At each end of its stroke a cylinder's piston needs a soft landing on a flat aluminium cover. There is one such pad per piston face, so 6,000 a year.

The seat is a recess in the piston face, 28 mm in diameter and 2 mm deep. Its bottom 1 mm is undercut to 29.6 mm. With the stroke complete, the recess floor is 3 mm from the cover. A 16 mm rod passes through the middle. The cover's flat runs from 19 to 35 mm in diameter.

The pad stops up to 27.5 kg at 150 mm/s and then holds the air's thrust of up to 1,056 N. The load is lifted and lowered along the axis, so the lower pad also bears its weight of 270 N: 1,326 N in all. When the air reverses, pressure must get in between pad and cover at once. It lives in lithium grease at -10 to 60 °C.

The blow is 0.5 x 27.5 x 0.15² = 0.31 J, and only 1 mm of rubber stands above the piston. Stopping within that needs at least 310 N on average, on top of the air's thrust and, at the lower end, the load's weight, so the rubber is a hard 90 Shore A. NBR tolerates the grease. Its life under these blows is to be tested.

The ring is 28 mm outside, 19 mm inside and 3 mm thick. That leaves about 257 mm² of contact, or 5.2 MPa at 1,326 N. A 29.4 mm foot, 1 mm thick, snaps into the undercut and needs no glue.

Four grooves, 2 mm wide and 0.6 mm deep, cross the working face and let air under a seated pad.

It is compression moulded. The mould parts at the foot's shoulder, so flash stays off the face that lands.

The part in CadQuery (millimetres):

```python
"""Bumper."""

import cadquery as cq

EDGE = 0.3  # broken edges and small lead-ins
BUMPER_D, BUMPER_BORE, BUMPER_T = 28, 19, 3  # 90 Shore A
BUMPER_FOOT_D, BUMPER_FOOT_T = 29.4, 1
BUMPER_VENTS, VENT_W, VENT_DEPTH = 4, 2, 0.6

bumper = (
    cq.Workplane("XY")
    .circle(BUMPER_FOOT_D / 2)
    .extrude(BUMPER_FOOT_T)
    .faces("<Z")
    .edges()
    .chamfer(EDGE)
    .union(cq.Workplane("XY").circle(BUMPER_D / 2).extrude(BUMPER_T))
    .cut(cq.Workplane("XY").circle(BUMPER_BORE / 2).extrude(BUMPER_T))
    .faces(">Z")
    .edges()
    .chamfer(EDGE)
)

# Vents let the air under a seated bumper
vents = (
    cq.Workplane("XY", origin=(0, 0, BUMPER_T))
    .polarArray((BUMPER_D + BUMPER_BORE) / 4, 0, 360, BUMPER_VENTS)
    .rect(BUMPER_D - BUMPER_BORE, VENT_W)
    .extrude(-VENT_DEPTH)
)

result = bumper.cut(vents)
```
